Our pass-through chamber is a box 914 mm square outside and 914 mm deep, with a door at each end. Please design the half that forms its floor and latch-side wall. The upper half meets it along two opposite corners.

All positions are from the box's centre. At both ends an 8 mm wide door seal needs a flat face. Its outer edge lies 450 mm down at the floor and 432.5 mm across at the latches. Two catches an end, 12 mm wide, stand 445 mm across, on M4 threads 208.5 and 248.5 mm above and below centre. An interlock cover lies inside the latch wall, on M5 fixings ±146 and ±438 mm along and ±30 mm high. The corridor end needs an M5 earth point.

A wall frame slides along the outside with 1 mm to spare. Boxes weigh 20 kg; doors are pulled with 150 N. It is wiped with isopropanol, so no open seams. Limit: 30 kg. We need 200 a year.

Floor and latch wall are one laser-cut sheet of 2 mm DC01, folded into an L, so the corner between them has no seam. The sheet is about 1.76 m², which gives 27.6 kg (1.76 x 2 x 7.85). At 3 mm it would be 41 kg, over the limit.

Rims are folded inward at both ends for the seals. The floor's rim is 25 mm wide. The latch side's is 34 mm, because catch and seal lie side by side there and the seal's inner edge is 32.5 mm from the outside face. The rims meet in mitres that are welded shut and ground flush.

All bends have a 2 mm inside radius, one thickness. The latch-side rims have 5.4 mm holes for clinched M4 nuts, and the wall has eight 5 mm holes for clinched studs. Their heads lie flush, so the sliding frame passes. A ninth 5 mm hole, low on the corridor rim, takes the earth stud.

It is powder coated, except at the threads and the earthing seat. The floor is a single sheet, so its sag under a box is to be tested.

The model, in build123d:

```python
"""Lower shell, drawn upside down about the box's centre: floor at +z, latch wall at -x, corridor (rear) end at +y."""

from build123d import *

SIZE, WALL, RIM, LATCH_RIM = 914, 2, 25, 34
SEAM = 0.2  # left open at folded corners for the weld
HALF = SIZE / 2
FLAT = HALF - 2 * WALL
EARTH_X, EARTH_Y = 444, 400  # earth stud, low on the rear rim
LATCH_YS = (228.5, -228.5)
CATCH_X = 445
CATCH_SCREWS = (-20, 20)
STUDS = [(i * 292, z) for i in (-1.5, -0.5, 0.5, 1.5) for z in (-30, 30)]
CLINCH = {4: 5.4, 5: 6.4}
STUD_HOLES = [(y, z, 5) for y, z in STUDS]
CATCH_HOLES = [(CATCH_X, y + s, CLINCH[4]) for y in LATCH_YS for s in CATCH_SCREWS]


def outline(*points):
    with BuildSketch() as sketch:
        with BuildLine():
            Polyline(*points, close=True)
        make_face()
    return sketch.sketch


def span(u0, u1, v0, v1):
    return outline((u0, v0), (u1, v0), (u1, v1), (u0, v1))


def circles(holes):
    with BuildSketch() as sketch:
        for u, v, d in holes:
            with Locations((u, v)):
                Circle(d / 2)
    return sketch.sketch


def bend(centre, radius, t, start, sweep=90):
    with BuildSketch() as section:
        with BuildLine():
            inner, outer = (CenterArc(centre, r, start, sweep) for r in (radius, radius + t))
            Line(inner @ 0, outer @ 0)
            Line(inner @ 1, outer @ 1)
        make_face()
    return section.sketch


def shell_half(side_rim, far_rim, wall_holes, rim_holes=()):
    """Two walls with a mitred rim at each end."""
    lip, inner = FLAT - SEAM, HALF - RIM  # mitres and corner reliefs are welded shut and ground; the weld metal is left out
    with BuildPart() as half:
        with BuildSketch(Plane.XZ):
            add(span(-FLAT, HALF, HALF - WALL, HALF))
            add(bend((-FLAT, FLAT), WALL, WALL, 90))
            add(span(-HALF, WALL - HALF, WALL - HALF, FLAT))
        extrude(amount=FLAT)
        with BuildSketch(Plane.YZ):
            add(bend((-FLAT, FLAT), WALL, WALL, 90))
        with BuildSketch():
            add(bend((-FLAT, -FLAT), WALL, WALL, 180))
        extrude(amount=lip, both=True)
        with BuildSketch(Plane.XZ.offset(HALF)):
            add(outline((-lip, FLAT), (side_rim - HALF + SEAM, inner), (HALF - far_rim - SEAM, inner), (lip, FLAT)))
            add(outline((-FLAT, -lip), (side_rim - HALF, SEAM - inner), (side_rim - HALF, inner - SEAM), (-FLAT, lip)))
            if rim_holes:
                add(circles(rim_holes), rotation=180, mode=Mode.SUBTRACT)
        extrude(amount=-WALL)
        mirror(about=Plane.XZ)
        with BuildSketch(Plane.YZ.offset(-HALF)):
            add(circles(wall_holes))
        extrude(amount=WALL, mode=Mode.SUBTRACT)
    return half.part


with BuildPart() as shell:
    add(shell_half(LATCH_RIM, RIM, STUD_HOLES, CATCH_HOLES))
    with Locations(Pos(-EARTH_X, HALF, EARTH_Y) * Rot(-90, 0, 0)):
        Hole(5 / 2, WALL)

result = shell.part
```
